The last gear of a toy car's drive has to carry the road wheel outside the gearbox. Datum: its axis at the motor's height, z toward the wheel.

- Driven by a 9-tooth pinion 11.25 mm away, module 0.5, 20°, shifted +0.5, tip radius 2.9, z 5.1 to 7.5. Ratio 9:36.
- That pinion's own larger gear passes below, up to z 5.1.
- Outer bearing: plain bore 5.6 mm, z 7.6 to 10.0; its inner face takes thrust.
- Inner bearing: blind bore from z -5.2 to -8.4, about 3.2 mm at its mouth.
- A loose gear, z -6.7 to 5.2, has a bore of about 3.4 mm at its top and runs on this piece from z -4.9 to 5.2. Below that a wider recess clears the inner bearing's housing.
- Road wheel: seated from z 14.3 to 19, driven without slip, held by a 2.2 mm tapping screw from the end.
- 0.07 N m with the wheel held; 0.5 N of car weight.
- 100,000 a year.

Gear, journal and wheel shaft are one acetal moulding. No joint between gear and shaft then has to carry the 0.07 N m, and the piece runs directly in its two greased bores.

The 36-tooth wheel is 2 mm thick, from z 5.3 to 7.3, which clears the gear below by 0.2 mm. A low 7.6 mm collar takes the thrust.

Outward the shaft is 5.4 mm, with 0.2 mm of play. Beyond the bearing it has two flats 3.7 mm apart for the wheel. Torsion there, treated as a 3.6 mm round with the screw hole taken out, is about 8 MPa.

Inward the journal starts at 3.2 mm and narrows by 0.6° a side, so that its 13.5 mm length leaves the mould. Roots of 0.3 mm radius ease the steps at journal and shaft.

The 1.8 mm screw hole runs from the shaft's end back to the gear. It also cores out the thick shaft, which limits sinking.

The part in FreeCAD (millimetres):

```python
"""Output gear."""

import FreeCAD as App
import Part
from FreeCAD import Vector
from math import acos, cos, degrees, pi, radians, sin, tan

FINE_DRAFT = 0.6
BOX_HALF_W = 9.3
COLLAR_D = 7.6
COLLAR_H = 0.7
SCREW_PILOT = 1.75
MODULE, PRESSURE_ANGLE, THINNING, ROOT_ROUND = 0.5, 20, 0.04, 0.15
TEETH, SHIFT, TIP_R, ROOT_R = 36, -0.5, 9.4, 8.25
JOURNAL_D = 3.2
SEAT_FLOOR = -8.4
OUTER_THRUST = 7.6
END_FLOAT = 0.1
STACK_TOP = OUTER_THRUST - END_FLOAT
SECOND_TOP = 5.1
OUTPUT_BOTTOM, OUTPUT_TOP = SECOND_TOP + 2 * END_FLOAT, STACK_TOP - 0.2
FLATS_FROM = BOX_HALF_W + COLLAR_H + 0.3
SHAFT_D, SHAFT_FLATS, SHAFT_END = 5.4, 3.7, 19
CHAMFER = 0.3


def post(d, z0, z1, draft=0):
    """A round post or hole along z, d across at z0 and narrowing toward z1 by the draft."""
    height, base = abs(z1 - z0), Vector(0, 0, min(z0, z1))
    if not draft:
        return Part.makeCylinder(d / 2, height, base)
    far = d / 2 - height * tan(radians(draft))
    low, high = (d / 2, far) if z1 > z0 else (far, d / 2)
    return Part.makeCone(low, high, height, base)


def flatted(d, flats, z0, z1, draft):
    """A shaft end with two flats that face y, narrowing toward z1 by the draft and chamfered there."""
    slope = tan(radians(draft))

    def side(half):
        top = half - (z1 - z0) * slope
        return [(half, z0), (top + CHAMFER * slope, z1 - CHAMFER), (top - CHAMFER, z1)]

    points = [Vector(0, 0, z0)] + [Vector(0, y, z) for y, z in side(d / 2)] + [Vector(0, 0, z1)]
    turned = Part.Face(Part.makePolygon(points + points[:1])).revolve(Vector(0, 0, 0), Vector(0, 0, 1), 360)

    right = side(flats / 2)
    points = [Vector(-d, y, z) for y, z in right] + [Vector(-d, -y, z) for y, z in reversed(right)]
    slab = Part.Face(Part.makePolygon(points + points[:1])).extrude(Vector(2 * d, 0, 0))
    return turned.common(slab)


def base_radius():
    return MODULE * TEETH / 2 * cos(radians(PRESSURE_ANGLE))


def half_tooth(r):
    """Half the angle, in radians, that an involute tooth fills at a radius."""
    angle, involute = radians(PRESSURE_ANGLE), lambda a: tan(a) - a
    thickness = MODULE * (pi / 2 + 2 * SHIFT * tan(angle)) - THINNING
    return thickness / (MODULE * TEETH) + involute(angle) - involute(acos(min(base_radius() / r, 1)))


def spur(z, gap_at=0):
    """An involute gear's outline with round roots at height z; a gap lies at the given angle."""
    step, toe_r, foot_r = 360 / TEETH, ROOT_R + ROOT_ROUND, base_radius()
    mid_r = (2 * foot_r + TIP_R) / 3
    foot, mid, tip = [degrees(half_tooth(r)) for r in (foot_r, mid_r, TIP_R)]
    polar = lambda r, a: Vector(r * cos(radians(a)), r * sin(radians(a)), z)
    edges = []
    for k in range(TEETH):
        a = gap_at + step / 2 + k * step
        edges += [
            Part.LineSegment(polar(toe_r, a - foot), polar(foot_r, a - foot)).toShape(),
            Part.Arc(polar(foot_r, a - foot), polar(mid_r, a - mid), polar(TIP_R, a - tip)).toShape(),
            Part.LineSegment(polar(TIP_R, a - tip), polar(TIP_R, a + tip)).toShape(),
            Part.Arc(polar(TIP_R, a + tip), polar(mid_r, a + mid), polar(foot_r, a + foot)).toShape(),
            Part.LineSegment(polar(foot_r, a + foot), polar(toe_r, a + foot)).toShape(),
            Part.Arc(polar(toe_r, a + foot), polar(ROOT_R, a + step / 2), polar(toe_r, a + step - foot)).toShape(),
        ]
    return Part.Face(Part.Wire(edges))


journal = post(JOURNAL_D, OUTPUT_BOTTOM, SEAT_FLOOR + 0.2, FINE_DRAFT)
journal = journal.makeChamfer(CHAMFER, [e for e in journal.Edges if e.CenterOfMass.z < SEAT_FLOOR + 0.21])
wheel = spur(OUTPUT_BOTTOM).extrude(Vector(0, 0, OUTPUT_TOP - OUTPUT_BOTTOM))
collar = post(COLLAR_D, OUTPUT_TOP, STACK_TOP)
shaft = post(SHAFT_D, STACK_TOP, FLATS_FROM)
gear = journal.multiFuse([wheel, collar, shaft]).removeSplitter()

shoulders = [
    e for e in gear.Edges
    if isinstance(e.Curve, Part.Circle) and e.isClosed()
    and OUTPUT_BOTTOM - 0.01 < e.CenterOfMass.z < STACK_TOP + 0.01
]
gear = gear.makeFillet(0.3, [e for e in shoulders if e.Curve.Radius < COLLAR_D / 2 - 0.5])  # roots of journal and shaft

gear = gear.fuse(flatted(SHAFT_D, SHAFT_FLATS, FLATS_FROM, SHAFT_END, FINE_DRAFT)).removeSplitter()
gear = gear.cut(post(SCREW_PILOT + 0.05, SHAFT_END, OUTPUT_TOP, FINE_DRAFT))

result = gear
Part.show(result)
```
